- Keeps leaked petrol off the polycarbonate belly tub of a drone, all round its fuel tank, and leads it to two drains.
- Datum: x from the centre line (+ left), y aft, z up from the ground.
- The bay runs between two flat walls, at y = -35 and y = 351. Sealant closes the joints.
- Tub inside: 347 wide at the front, 341 at the rear; floor at z = 318; sides lean in 1.5° and round into the floor. Its rim rises from z = 580 to 607.
- Collars of 22 diameter pass through: drains in the floor at x = 0, y = -16 and 246; filler on the left at y = 328, z = 514; on the right a breather at y = -10, z = 544, and a vent at y = 185, z = 536.
- Four 10 mm sleeves pass the floor at x = ±45, y = 275 and 341.
- The rear landing bow's block, 150 wide, beds on the liner's floor from y = 265 to the rear wall. Landing thrust passes from the tub through the skin into it.
- No other structural load. 60 a year.

The liner only has to resist petrol and follow the tub, so it should be thin and light. Landing merely squeezes it under the bow's block: three times the drone's 130 kg on that one bow, 3.8 kN over 110 x 55 mm, is 0.6 MPa, and PET bears some 50. PET stands petrol, which polycarbonate does not, and it forms well. I vacuum-form a 0.5 mm skin in a hollow tool, 0.1 mm inside the tub to leave room for sealant. The tool is longer than the bay, so the thin corners at its ends are trimmed away. What is left is an open trough 386 mm long that ends 0.1 mm short of each wall.

The top edge is level at z = 570. The breather's hole is the highest and reaches z = 555, so 15 mm of skin remains above it, and the edge still lies 10 mm or more under the tub's rim. The five collar holes are 22.2 mm and the four sleeve holes 10.5, close enough for sealant to fill. They are drilled after forming, square to the wall. At roughly 0.3 m² the piece weighs about 0.2 kg.

CAD program (FreeCAD, mm):

```python
"""Bay liner. Keeps petrol off the tub, and leads it to the drains."""

import math
import FreeCAD as App
import Part
from FreeCAD import Vector

BOND = 0.1
TUB_WALL = 2.3
DRAFT = math.tan(math.radians(1.5))
SEAM_Y, SEAM_Z, SEAM_RISE = -238, 566, 4
POD = App.Placement(Vector(0, SEAM_Y, SEAM_Z), App.Rotation(Vector(1, 0, 0), SEAM_RISE))
POD_NOSE = -780
POD_TAIL = 880
BELLY_Z = 316
POD_ROWS = [  # y, half width, belly and crown above the floor, fullness below and above the seam
    (POD_NOSE, 0, 511.6, 511.6, 2.6, 2.2),
    (-768, 37, 420, 536, 2.8, 2.2),
    (-730, 74, 372, 584, 3, 2.3),
    (-650, 114, 340, 646, 3.2, 2.4),
    (-520, 149, 324, 688, 3.5, 2.8),
    (-340, 170, 318, 708, 3.8, 3.2),
    (-160, 176, BELLY_Z, 714, 4, 3.8),
    (0, 176, BELLY_Z, 720, 4, 4.2),
    (220, 176, BELLY_Z, 733, 4, 4.2),
    (400, 176, BELLY_Z, 721, 4, 4.2),
    (580, 173, BELLY_Z, 698, 4, 4),
    (740, 157, 380, 677, 3.3, 3.2),
    (POD_TAIL, 114, 500, 650, 2.6, 2.6),
]
FILLER_AT = (561, 17.5)
BREATHER_AT, BAY_VENT_AT, DRAIN_Y = (226, 172), (420, 168), (-16, 246)  # tank breather and the tank bay's vent on the right side; the bay's drains
LINER, LINER_TOP = 0.5, 570  # a petrol-proof skin inside the tub, all through the tank bay
COLLAR = 22
PLY = 6
FIREWALL = 9
FRAME_Y, FRAME_THICK = (-835, -324, -37, 355.5), (PLY, PLY, 4, FIREWALL)  # nose frame, bow frame, aluminium wing frame, firewall
BOW_Y = (-278, 308)
BOW_BOLTS = (90, 66)
BOW_SLEEVE = 10


def faired(rows):
    """A smooth curve through rows (station, values...) that never overshoots them, and starts round."""
    def along(station):
        return math.sqrt(station - rows[0][0])

    at = [along(row[0]) for row in rows]
    rates = [[(v - u) / (t - s) for u, v in zip(a[1:], b[1:])] for a, b, s, t in zip(rows, rows[1:], at, at[1:])]
    slopes = [rates[0], *([2 * p * q / (p + q) if p * q > 0 else 0 for p, q in zip(a, b)] for a, b in zip(rates, rates[1:])), rates[-1]]

    def values(station):
        s = along(station)
        k = min(sum(a <= s for a in at) - 1, len(rows) - 2)
        h = at[k + 1] - at[k]
        t = (s - at[k]) / h
        return [(1 + 2 * t) * (1 - t) ** 2 * a + t * (1 - t) ** 2 * h * p + t * t * (3 - 2 * t) * b + t * t * (t - 1) * h * q
                for a, b, p, q in zip(rows[k][1:], rows[k + 1][1:], slopes[k], slopes[k + 1])]

    return values


def normals(rings, i):
    """Outward unit normals along ring i."""
    ring, before, after = rings[i], rings[max(i - 1, 0)], rings[min(i + 1, len(rings) - 1)]
    last = len(ring) - 1
    spans = [(max(j - 1, 0), min(j + 1, last)) for j in range(len(ring))]
    ways = [(ring[b] - ring[a]).cross(q - p).normalize() for (a, b), p, q in zip(spans, before, after)]
    sign = math.copysign(1, ways[last // 2].dot(ring[last // 2] - (ring[0] + ring[last]) * 0.5))
    return [way * sign for way in ways]


def inset(rings, depth):
    return [[p - n * depth for p, n in zip(ring, normals(rings, i))] for i, ring in enumerate(rings)]


def sliced(a, b, at, way):
    """The ring in which the plane through at, square to way, cuts the lines from ring a to ring b."""
    return [p + (q - p) * ((at - p).dot(way) / (q - p).dot(way)) for p, q in zip(a, b)]


def half_body(rings, skirt=None):
    """The solid through the rings, flat at their rims, or running on past them by skirt."""
    wires = []
    for ring in rings:
        curve = Part.BSplineCurve()
        curve.interpolate(Points=ring, Parameters=[float(k) for k in range(len(ring))])
        back = [ring[-1], ring[-1] + skirt, ring[0] + skirt, ring[0]] if skirt else [ring[-1], ring[0]]
        lines = [Part.LineSegment(a, b).toShape() for a, b in zip(back, back[1:])]
        wires.append(Part.Wire([curve.toShape(), *lines]))
    return Part.makeLoft(wires, True, False, False, 8)


def run_out(rings, depth, past):
    """The rings moved in by depth, and drawn out by past at each open end."""
    first = rings[0]
    way = (first[len(first) // 2] - first[0]).cross(first[-1] - first[0]).normalize()
    way = way * math.copysign(1, way.dot(rings[-1][0] - first[0]))
    moved = inset(rings, depth)
    front = sliced(moved[0], moved[1], first[0] - way * past, way)
    back = sliced(moved[-2], moved[-1], rings[-1][0] + way * past, way)
    return [front, *moved[1:-1], back]


def shell(rings, wall, inward):
    """A formed half shell, open toward inward."""
    return half_body(rings).cut(half_body(run_out(rings, wall, 2), inward * 5))


def block(x0, x1, y0, y1, z0, z1):
    return Part.makeBox(x1 - x0, y1 - y0, z1 - z0, Vector(x0, y0, z0))


def grid(width, depth):
    return [(s * width / 2, t * depth / 2) for s in (-1, 1) for t in (-1, 1)]


pod_row = faired(POD_ROWS)


def pod_point(y, angle, side):
    """On the pod at station y, angle degrees round from the left seam: over the top (side 1) or under the belly (-1)."""
    half, belly, crown, below, above = pod_row(y)
    seam = SEAM_Z + y * math.sin(math.radians(SEAM_RISE))
    high = ((crown if side > 0 else belly) - seam) / math.cos(math.radians(SEAM_RISE)) - side * BOND
    full = above if side > 0 else below
    c, s = math.cos(math.radians(angle)), math.sin(math.radians(angle))
    r = (abs(c) ** full + abs(s) ** full) ** (-1 / full)
    return Vector(r * c * (half - DRAFT * abs(high) * r * s), y, side * BOND + high * r * s)


def pod_rings(ys, side):
    return [[pod_point(y, 180 * k / 28, side) for k in range(29)] for y in ys]


def on_pod(y, angle, side):
    """A place on the skin, and the way out of it."""
    aft = pod_point(y + 1, angle, side) - pod_point(y - 1, angle, side)
    out = aft.cross(pod_point(y, angle + 0.1, side) - pod_point(y, angle - 0.1, side)).normalize() * side
    return POD.multVec(pod_point(y, angle, side)), POD.Rotation.multVec(out)


def bow_holes(y):
    return [(Vector(x, y + dy, BELLY_Z), Vector(0, 0, -1), BOW_SLEEVE + 0.5) for x, dy in grid(*BOW_BOLTS)]


def drills(holes, reach=12):
    return [Part.makeCylinder(d / 2, 2 * reach, at - way * reach, way) for at, way, d in holes]


def liner_rings():
    return inset(pod_rings(range(130, 651, 26), -1), TUB_WALL + BOND)


def liner_holes():
    """Filler, breather and vent in the sides; a drain at each end of the tank bay, and the bow's bolts."""
    lined = COLLAR + 2 * BOND
    holes = [(*on_pod(*at, -1), lined) for at in (FILLER_AT, BREATHER_AT, BAY_VENT_AT)]
    holes += [(Vector(0, y, BELLY_Z), Vector(0, 0, -1), lined) for y in DRAIN_Y]
    return holes + bow_holes(BOW_Y[1])


# the faces of the frames before and behind the tank bay
front = FRAME_Y[2] + FRAME_THICK[2] / 2
back = FRAME_Y[3] - FRAME_THICK[3] / 2

liner = shell(liner_rings(), LINER, Vector(0, 0, 1)).transformed(POD.toMatrix())
liner = liner.common(block(-200, 200, front + BOND, back - BOND, 0, LINER_TOP))
liner = liner.cut(drills(liner_holes()))

result = liner
Part.show(result)
```
